Background: each joint of a robot's forearm turns on two 32008 taper roller bearings, back to back in one hub on a 40 mm pin. Something between their inner rings has to set the preload.

- The hub's bore is 60 mm between two shoulders, nominally 42 mm apart, against which the outer rings sit. The distance varies a little from hub to hub.
- At the shoulders the outer rings are 56.5 mm inside. The inner rings' ends are 48 mm outside and 40 inside.
- The end screws squeeze the inner rings together with up to 40 kN; the preload wanted is 0.02 mm.
- The pin, with a 1 mm chamfer, goes in last and blind, through everything.
- Grease enters at the hub's middle and must reach both bearings.

600 a year.

A rigid tube between the inner rings turns the preload into a length, which can be ground to suit each hub. It's turned from S355, nominally 42 long, and ground on its ends.

The ends are 48 mm across, like the rings they meet. With a 1 mm bore chamfer, 40 kN gives 40,000 / 357 = 112 MPa.

The middle is thicker, 58.5 mm, so that the hub's own 60 bore holds the tube nearly central while the pin comes in blind. The tube's 41 bore then sits at most 0.75 off, which the pin's chamfer picks up. This thick part stops 2 mm short of each end: at full length it would touch the outer rings, which are only 56.5 inside. The 0.75 gap around it lets grease through to both sides.

The part in build123d (millimetres):

```python
"""Forearm sleeve."""

import math
from build123d import *

def toward(p, length, angle):
    return p[0] + length * math.cos(math.radians(angle)), p[1] + length * math.sin(math.radians(angle))


def bearing_of(p, q):
    return math.degrees(math.atan2(q[1] - p[1], q[0] - p[0]))


PIN = 40
PIVOT_SEAT = 27
PIVOT_SHOULDER = 60
FORE_HUB_HALF = 48
SLEEVE, SLEEVE_END, SLEEVE_PLAY = 48, 2, 1.5  # between the cones, centred by the hub's bore; ground in length to suit its hub, for 0.02 of preload


def outline(*corners):
    """A polygon of corners (x, y) or (x, y, radius)."""
    with BuildSketch() as shape:
        Polygon(*[c[:2] for c in corners], align=None)
        for c in corners:
            if len(c) > 2:
                fillet(shape.vertices().sort_by_distance((c[0], c[1], 0))[0], c[2])
    face = shape.face()
    return face if face.normal_at().Z > 0 else -face


def profile(*corners):
    """A half section (radius, height) to revolve about Z; a third number chamfers that corner."""
    points = []
    for before, c, after in zip(corners[-1:] + corners[:-1], corners, corners[1:] + corners[:1]):
        points += [toward(c, c[2], bearing_of(c, before)), toward(c, c[2], bearing_of(c, after))] if len(c) > 2 else [c]
    return Plane.XZ * outline(*points)


stock = 0
half = FORE_HUB_HALF
stock = stock

bore, body, end, step = (PIN + 1) / 2, (PIVOT_SHOULDER - SLEEVE_PLAY) / 2, half - PIVOT_SEAT + stock, half - PIVOT_SEAT - SLEEVE_END
with BuildPart() as tube:
    revolve(profile((bore, -end, 1 + stock), (SLEEVE / 2, -end), (SLEEVE / 2, -step), (body, -step, 1), (body, step, 1), (SLEEVE / 2, step), (SLEEVE / 2, end), (bore, end, 1 + stock)))

result = tube.part
```
